We need the middle body of a small servo motor, 12,000 a year. It holds the stator, joins two bearing brackets and sheds about 20 W in still air.

Distances run back from its front face; angles are anticlockwise from horizontal, seen from the front.
- Stator: 67.96 mm across, from 33 to 73 mm, bonded in from the rear.
- Front bracket: spigot 66.97 mm, 3 mm long; M3 screws on a 78 mm circle at 60, 150, 240 and 330°, reaching in 8.3 mm; 3 mm dowel at 300°.
- Rear bracket, at 95 mm: spigot 67.97 mm, 3 mm long; same circle, screws at 30, 120, 210 and 300°, reaching in 8.7 mm; dowel at 240°. Both dowels sit 5 mm deep.
- On top, for a connector's flat base: M3 screws at 77 mm, 8.7 mm either side of centre; an M3 earth screw at 69.5 mm; an 8 mm lead hole at 80.5 mm.

Stay inside an 80 mm square. Mounting screws with 8.5 mm heads pass at 33.6 mm across and up from the axis, in all four corners.

The section is the same from end to end, so I extrude it in 6063-T6, saw it to 95 mm and machine only the bore, ends and holes. A casting this long would need at least 1.7 mm of draft a side.

Four flats, 78 mm apart and 49 mm wide, give the connector a level seat and put metal round the bracket screws. Between the flats the outline drops back to a 78 mm round, which clears the mounting screws' heads by 4 mm.

The bore is 67 mm in front and 68 mm from 33 mm back. The 0.5 mm step stops the stator at its place. The wall is 5 mm at the middle of a flat, enough thread for the earth screw.

Sixteen grooves, 3.2 mm wide and 2 mm deep, add about a sixth to the outline's length for cooling. The tightest wall, between a groove and a bracket screw's thread, is 1.7 mm.

The part in FreeCAD (millimetres):

```python
"""Frame.

The front face is at z = 0, the frame runs back to z = -95, and y is up. stack_x, lead_hole_x, earth_x and
the connector's x count from the motor's flange face, which lies flange_t in front of the frame; back is negative.
"""

from math import cos, radians, sin, tan
import FreeCAD as App
import Part
from FreeCAD import Vector

lead_in = 0.4
drill_point = 140
pitch_of = {2: 0.4, 2.5: 0.45, 3: 0.5, 5: 0.8}
flange_t = 7
screw_circle = 78
front_angles = (60, 150, 240, 330)
rear_angles = (30, 120, 210, 300)       # the same pinwheel, as seen from behind
dowel_d = 3
dowel_in = 5
frame_w, frame_flat, frame_length, frame_r = 78, 49, 95, 0.5
groove_w, groove_depth = 3.2, 2
side_grooves, top_grooves = (11, 16, 21), (16,)
frame_bore, stator_d = 67, 68
frame_tap = (9.5, 11)
lead_hole, lead_hole_x, earth_x = 8, -87.5, -76.5
power = dict(x=-84, screws=17.4)
stack_x = -40


def polar(diameter, angles):
    return [(diameter / 2 * cos(radians(a)), diameter / 2 * sin(radians(a))) for a in angles]


def half_section(points):
    """A face of (radius, z) to revolve about z."""
    corners = [Vector(r, 0, z) for r, z in points]
    return Part.Face(Part.makePolygon(corners + corners[:1]))


def revolved(points):
    return half_section(points).revolve(Vector(0, 0, 0), Vector(0, 0, 1), 360)


def drilled(d, depth):
    """A blind hole with its point, from z = 0 down."""
    point = d / 2 / tan(radians(drill_point / 2))
    return revolved([(0, 0), (d / 2, 0), (d / 2, -depth), (0, -depth - point)])


def tapped(d, thread, depth):
    """A blind thread and its core hole, from z = 0 down."""
    core = drilled(d - pitch_of[d], depth)
    return core.fuse(Part.makeCylinder(d / 2, thread, Vector(0, 0, -thread))).removeSplitter()


def from_front(shape, points, z):
    return [shape.translated(Vector(u, v, z)) for u, v in points]


def from_behind(shape, points, z):
    turn = App.Rotation(Vector(1, 0, 0), 180)
    return [shape.transformed(App.Placement(Vector(u, v, z), turn).toMatrix()) for u, v in points]


front_dowel = polar(screw_circle, rear_angles[3:])
rear_dowel = polar(screw_circle, front_angles[2:3])


def bar(x, y, width, height):
    """A block as long as the frame, centred on (x, y)."""
    return Part.makeBox(width, height, frame_length, Vector(x - width / 2, y - height / 2, -frame_length))


def body():
    """A round with four flats; the frame's flats have cooling grooves."""
    solid = Part.makeCylinder(frame_w / 2 - 0.01, frame_length, Vector(0, 0, -frame_length))
    solid = solid.multiFuse([bar(0, 0, frame_w, frame_flat), bar(0, 0, frame_flat, frame_w)]).removeSplitter()
    grooves = [bar(s * frame_w / 2, t * g, 2 * groove_depth, groove_w)
               for g in side_grooves for s in (-1, 1) for t in (-1, 1)]
    grooves += [bar(t * g, s * frame_w / 2, groove_w, 2 * groove_depth)
                for g in top_grooves for s in (-1, 1) for t in (-1, 1)]
    solid = solid.cut(grooves)
    long_edges = [e for e in solid.Edges if e.BoundBox.ZLength > frame_length / 2]
    return solid.makeFillet(frame_r, long_edges)


def base_screws(kind):
    """The two screws inside a connector base, as (x from the motor's flange face, distance across from the middle)."""
    return [(kind["x"], s * kind["screws"] / 2) for s in (-1, 1)]


frame = body()

# The bore's step stops the stator
front_r, rear_r, step_z = frame_bore / 2, stator_d / 2, stack_x + flange_t
frame = frame.cut(revolved([
    (0, 0), (front_r + lead_in, 0), (front_r, -lead_in), (front_r, step_z), (rear_r, step_z),
    (rear_r, lead_in - frame_length), (rear_r + lead_in, -frame_length), (0, -frame_length)]))

screw_hole = tapped(3, *frame_tap)
holes = from_front(screw_hole, polar(screw_circle, front_angles), 0)
holes += from_behind(screw_hole, polar(screw_circle, rear_angles), -frame_length)

dowel_hole = drilled(dowel_d - 0.2, dowel_in + 0.6).fuse(
    Part.makeCylinder(dowel_d / 2, dowel_in, Vector(0, 0, -dowel_in))).removeSplitter()
holes += from_front(dowel_hole, front_dowel, 0)
holes += from_behind(dowel_hole, rear_dowel, -frame_length)

# Under the power base: the leads' hole, the base's two threads and the earth screw's
up = Vector(0, 1, 0)
holes.append(Part.makeCylinder(lead_hole / 2, frame_w, Vector(0, 0, lead_hole_x + flange_t), up))
for x, y in [*base_screws(power), (earth_x, 0)]:
    holes.append(Part.makeCylinder(3 / 2, frame_w, Vector(y, 0, x + flange_t), up))

result = frame.cut(holes)
Part.show(result)
```
